- Front of a 32 A, 400 V supply plug: enters the socket, parts the terminals, locks to a grip that a screwdriver frees.
- Depths from the mouth; angles anticlockwise from the key, seen from the front.
- Socket, IEC 60309-2, 6 h: 63.4 mm outside, 55.6 mm inside, 45 mm deep, key 6 × 3 mm.
- Pins evenly on a 30.3 mm circle: earth 8 mm at 0°, four of 6 mm. Terminals: 11.1 mm thick, 48 to 70 mm deep.
- Pin carrier: seat at 70 mm, central 7.8 mm bore and 2.9 mm screw, 2 mm walls between terminals.
- Grip: bore 65.5 mm at 48 mm, 65.2 mm at 59.3 mm. Slots 22 × 4 mm at 90° and 270°, 53.8 mm deep; ways in 10.3 mm wide at 99°, 7.9 mm at 277°. Latch: way in 7 mm wide at 208°, pocket 7 × 3.5 mm at 189°, 54.5 mm deep.
- 100 N pull, drops, rain, -20 to +45 °C.
- 20,000 a year.

The plug gets dropped, and its latch must bend each time it is opened. Flame-retardant PA6 is tough enough for both and insulates. At 20,000 a year it is injection moulded, split through the key, with a core from each end. The bore therefore tapers from 56 to 55.1 mm. The latch's tooth and the 3 mm gap between its arm and the flange would lock the two halves, so a slide at 180° forms them.

Each terminal stands in its own cup, 8 mm deep. At least 2.7 mm stays free between cups for the carrier's walls. A central post, as long as the terminals, takes the carrier's screw.

Two lugs, 9.7 and 7.3 mm wide, lock the grip. The wider cannot enter the 7.9 mm way, so the grip fits one way only. Under 100 N they bear on about 17 × 1.5 = 26 mm², or 4 MPa.

The latch is an arm cut free from the spigot, 2.1 mm thick and 14.7 mm long to its tooth. Springing in by 1.5 mm strains it by 1.5 × 2.1 × 1.5 / 14.7² = 2.2%. The tooth has a ramp for closing and a square end against opening.

The part in CadQuery (millimetres):

```python
"""Plug shroud."""

from math import radians, tan
import cadquery as cq

PILOT = 2.4
SHROUD_R, SHROUD_BORE, SHROUD_L, KEY_W, KEY_H, BAND_L = 31.7, 27.8, 45, 6, 3, 10.5
PIN_CIRCLE = 30.3
PIN_D = 6
EARTH_D = 8
POLES = ("PE", "L1", "L2", "L3", "N")
FLANGE_R, PLUG_JOINT, SPIGOT_R, SPIGOT_END = 37, -48, 32.5, -59
LUG_AT = -52
LUG_R = 34.2
LUGS = {0: (0.6, 10.3), 180: (3, 10.3)}  # unlike in width, so that the grip goes on one way only
POCKET_Y, POCKET_W, POCKET_Z, POCKET_H = 5.5, 7, -54.5, 3.5  # the grip's pocket, into which the latch springs
TERMINAL_D = 11.112
TERMINAL_END = -70
CUP_END = -56
COLLAR_R = 35.7


def turned(*points):
    """A profile of (r, z) points, revolved about z."""
    return cq.Workplane("XZ").polyline(points).close().revolve(360, (0, 0, 0), (0, 1, 0))


def post(d, start, end, draft=0.6):
    """A round boss or core pin that is d across at its end and grows toward its start."""
    return turned((0, start), (d / 2 + abs(end - start) * tan(radians(draft)), start), (d / 2, end), (0, end))


def block(x0, x1, y0, y1, z0, z1):
    return cq.Workplane("XY", origin=(x0, y0, z0)).box(x1 - x0, y1 - y0, z1 - z0, centered=False)


def at_poles(body):
    return cq.Workplane("XY").polarArray(PIN_CIRCLE / 2, 0, 360, len(POLES)).eachpoint(body.val())


def lug(turn, low, high):
    """A lug of the twist lock between two heights."""
    near, far = LUGS[turn]
    return (
        cq.Workplane("XY", origin=(0, 0, low))
        .circle(LUG_R)
        .circle(SPIGOT_R - 1)
        .extrude(high - low)
        .intersect(block(near, far, SPIGOT_R - 3, FLANGE_R, low, high))
        .rotate((0, 0, 0), (0, 0, 1), turn)
    )


def latch_tooth(low, high):
    """A ramp to close, a square end against opening; it springs 1.5 mm with 12 N"""
    near, far = POCKET_W / 2 - POCKET_Y - 0.2, 0.15 - POCKET_W / 2 - POCKET_Y
    points = [(1 - SPIGOT_R, near), (0.1 - SPIGOT_R, near), (0.4 - LUG_R, near - 3), (1.2 - LUG_R, far), (2 - SPIGOT_R, far)]
    return cq.Workplane("XY", origin=(0, 0, low)).polyline(points).close().extrude(high - low)


def latch_gaps():
    """They free the latch's arm from the spigot"""
    tip = 0.15 - POCKET_W / 2 - POCKET_Y
    outer, inner = -FLANGE_R - 40, 10 - FLANGE_R
    return block(outer, inner, tip, 9.5, PLUG_JOINT - 3, PLUG_JOINT).union(
        block(outer, inner, tip - 2, tip, SPIGOT_END, PLUG_JOINT)
    )


shroud = turned(
    (0, -SHROUD_L), (SHROUD_BORE - 0.25, -SHROUD_L), (SHROUD_BORE + 0.2, 0), (SHROUD_R - 0.6, 0), (SHROUD_R, -0.6), (SHROUD_R, -BAND_L), (SHROUD_R - 0.4, -BAND_L - 0.4),
    (SHROUD_R - 0.4, 1 - SHROUD_L), (SHROUD_R + 0.6, -SHROUD_L), (FLANGE_R - 1, -SHROUD_L - 0.4), (FLANGE_R, -SHROUD_L - 1.2), (FLANGE_R, PLUG_JOINT + 0.6), (FLANGE_R - 0.6, PLUG_JOINT + 0.3),
    (COLLAR_R - 1.5, PLUG_JOINT), (SPIGOT_R, PLUG_JOINT), (SPIGOT_R, SPIGOT_END), (SPIGOT_R - 2, SPIGOT_END), (SPIGOT_R - 2.3, PLUG_JOINT), (0, PLUG_JOINT),
)

key_at = (SHROUD_R + KEY_H - KEY_W / 2, 0, 0)
shroud = shroud.union(post(KEY_W, -BAND_L, 0, 0).translate(key_at))
shroud = shroud.cut(post(2, 0, 2 - BAND_L).translate(key_at))  # the key is cored

# lug at the flange
shroud = shroud.union(
    cq.Workplane("XZ").center(SHROUD_R + 1, 2.5 - SHROUD_L).rect(4, 7).extrude(1.3, both=True, taper=1)
)

for turn in LUGS:
    shroud = shroud.union(lug(turn, LUG_AT - 3.4, LUG_AT))
shroud = shroud.union(latch_tooth(POCKET_Z - POCKET_H / 2 + 0.25, POCKET_Z + POCKET_H / 2 - 0.25))
shroud = shroud.cut(latch_gaps())

# each terminal stands in a cup of its own
shroud = shroud.union(at_poles(post(TERMINAL_D + 3.8, PLUG_JOINT, CUP_END)))
shroud = shroud.cut(at_poles(post(TERMINAL_D + 0.15, CUP_END, PLUG_JOINT)))

shroud = shroud.union(post(7, PLUG_JOINT, TERMINAL_END))  # for the carrier's screw
shroud = shroud.cut(post(PILOT - 0.4, TERMINAL_END, PLUG_JOINT - 1))

for i, pole in enumerate(POLES):
    pin = post((EARTH_D if pole == "PE" else PIN_D) + 0.3, PLUG_JOINT, -SHROUD_L, 0)
    shroud = shroud.cut(pin.translate((PIN_CIRCLE / 2, 0, 0)).rotate((0, 0, 0), (0, 0, 1), i * 360 / len(POLES)))

result = shroud
```
